Design the shaft with teeth that joins a planet wheel to the output ring gear. There are three per drive, 2,400 a year. Heights in mm from the wheel's underside.

- Ring gear: 67 teeth, module 0.6, 20°, shifted +0.3, from 4.65 to 10.15, its axis 17.1 away. It turns once for 6.7 turns of the pinion and pushes with up to 60 N.
- Wheel: a web from 2.5 to 4, pushed on from below. Its bore has ten grooves, 6.68 across. All planets must have one phase between wheel and pinion.
- Two ball bearings of bore 5: their clamped stack runs from 2 down to −10, with the upper one centred at 0. A 0.5 shim lies on top. An M3 screw from below clamps the stack with 800 N.
- A later support plate needs a 3 mm journal above 10.65.

Runs in grease at 3,930 rpm.

67 over 6.7 gives ten teeth. To get one phase in every planet, I let the same teeth drive the wheel: they are turned down to 6.6 mm over the web's height and hobbed in one pass with the full teeth above. The step at 4 mm stops the wheel.

Below is a 4.995 mm journal, a push fit in the bearings. At the upper bearing it bends under 60 N × 7.4 mm, or roughly 40 MPa, which is low for this steel. It ends 0.8 mm inside the lower ring, so that the screw always clamps the rings and never the shaft end. The M3 thread is 5.8 mm long. The tooth roots are only 4.86 mm across, so the hob runs out into the journal and leaves flutes 0.07 mm deep in its top 1.5 mm; the model draws it round there. The shim covers the first 0.5 mm, and the upper bearing keeps 3 of its 4 mm on the full round.

16MnCr5 is case-hardened for the teeth, but not at the thread, which would turn brittle. Both journals are then ground in one holding. The upper one is 3 mm across and 2.6 mm long, above a short 3.4 mm neck.

The model, in CadQuery:

```python
"""Planet pinion. z = 0 is its wheel's underside."""

import math
import cadquery as cq

MODULE = 0.6
PRESSURE_ANGLE = 20
PINION_TEETH = 10
PINION_SHIFT = 0.3
THINNING = 0.04  # off each tooth, half the backlash of a mesh
TOOTH_CHAMFER = 0.25  # the tooth ends fall by this from root to tip
LEAD_IN = 0.3
EDGE_BREAK = 0.2
WHEEL_W = 4
WHEEL_RECESS_H = 2.5
SPLINE_D = 6.6
PINION_TOP = 10.15
NECK_D, NECK_H, NECK_CHAMFER = 3.4, 0.5, 0.15
TIP_D, TIP_H = 3, 2.6  # upper journal
JOURNAL_D, JOURNAL_PLAY = 5, 0.005  # lower journal, a push fit; the end screw's 800 N keep the inner rings from creeping
JOURNAL_SHORT = 0.8  # of the lower ring's face, so that the screw clamps even the shortest stack
SMALL_W = 4
SPACER_L = 4
BEARING_STACK = 2 * SMALL_W + SPACER_L
SHIM_T = 0.5
M3 = (3, 0.5)
CLAMP_THREAD_L = 5.8
TAP_ROOM = 2  # pitches of core hole under a blind thread
JOURNAL_L = SHIM_T + BEARING_STACK - JOURNAL_SHORT
JOURNAL_END = WHEEL_RECESS_H - JOURNAL_L  # from the wheel's underside


def polar(radius, angle):
    return radius * math.cos(math.radians(angle)), radius * math.sin(math.radians(angle))


def tip_r(teeth, shift):
    return MODULE * (teeth / 2 + 1 + shift)


def root_r(teeth, shift):
    return MODULE * (teeth / 2 - 1.25 + shift)


def flank(teeth, shift, inner, outer, thinning):
    """Points (radius, half the tooth's angle) up an involute flank; below the base circle it runs radially."""
    alpha = math.radians(PRESSURE_ANGLE)
    base = MODULE * teeth / 2 * math.cos(alpha)
    at_base = (math.pi / 2 + 2 * shift * math.tan(alpha) - thinning / MODULE) / teeth + math.tan(alpha) - alpha
    last = math.sqrt((outer / base) ** 2 - 1)
    rolls = [last * k / 5 for k in range(6)]
    points = [(base * math.hypot(1, roll), math.degrees(at_base - roll + math.atan(roll))) for roll in rolls]
    return [(inner, points[0][1]), *points]


def gear_sketch(teeth, side):
    """A toothed outline with that flank, and with a tooth on +x."""
    (inner, foot), (outer, _) = side[0], side[-1]
    pitch = 360 / teeth
    outline = cq.Workplane("XY").moveTo(*polar(inner, -foot))
    for k in range(teeth):
        middle = k * pitch
        rise, fall = ([polar(radius, middle + way * half) for radius, half in side] for way in (-1, 1))
        outline = (
            outline.lineTo(*rise[1])
            .spline(rise[2:], includeCurrent=True)
            .threePointArc(polar(outer, middle), fall[-1])
            .spline(fall[-2:0:-1], includeCurrent=True)
            .lineTo(*fall[0])
            .threePointArc(polar(inner, middle + pitch / 2), polar(inner, middle + pitch - foot))
        )
    return outline.close()


def spur_sketch(teeth, shift):
    """Teeth that stand a little beyond the blank, which gives them their tips."""
    return gear_sketch(teeth, flank(teeth, shift, root_r(teeth, shift), tip_r(teeth, shift) + 0.05, THINNING))


def blind_thread(thread, length):
    """A tapped hole down from z = 0, with the core hole that runs on under it."""
    diameter, pitch = thread
    core = cq.Workplane("XY").circle((diameter - pitch) / 2).extrude(-(length + TAP_ROOM * pitch))
    return cq.Workplane("XY").circle(diameter / 2).extrude(-length).union(core)


journal, tip = (JOURNAL_D - JOURNAL_PLAY) / 2, tip_r(PINION_TEETH, PINION_SHIFT)
neck_top = PINION_TOP + NECK_H
blank = cq.Workplane("XZ").polyline([
    (0, WHEEL_RECESS_H), (SPLINE_D / 2 - EDGE_BREAK, WHEEL_RECESS_H), (SPLINE_D / 2, WHEEL_RECESS_H + EDGE_BREAK),
    (SPLINE_D / 2, WHEEL_W), (tip, WHEEL_W), (tip, PINION_TOP - TOOTH_CHAMFER), (root_r(PINION_TEETH, PINION_SHIFT) - 0.05, PINION_TOP),
    (NECK_D / 2, PINION_TOP), (NECK_D / 2, neck_top - NECK_CHAMFER), (NECK_D / 2 - NECK_CHAMFER, neck_top), (TIP_D / 2, neck_top),
    (TIP_D / 2, neck_top + TIP_H - EDGE_BREAK), (TIP_D / 2 - EDGE_BREAK, neck_top + TIP_H), (0, neck_top + TIP_H),
]).close().revolve(360, (0, 0), (0, 1))
teeth = spur_sketch(PINION_TEETH, PINION_SHIFT).extrude(neck_top + TIP_H, both=True)
end_hole = blind_thread(M3, CLAMP_THREAD_L).rotate((0, 0, 0), (1, 0, 0), 180).translate((0, 0, JOURNAL_END))
lower_journal = (
    cq.Workplane("XY", origin=(0, 0, JOURNAL_END))
    .circle(journal)
    .extrude(JOURNAL_L)
    .faces("<Z")
    .edges()
    .chamfer(LEAD_IN)
)

result = blank.intersect(teeth).union(lower_journal).cut(end_hole)
```
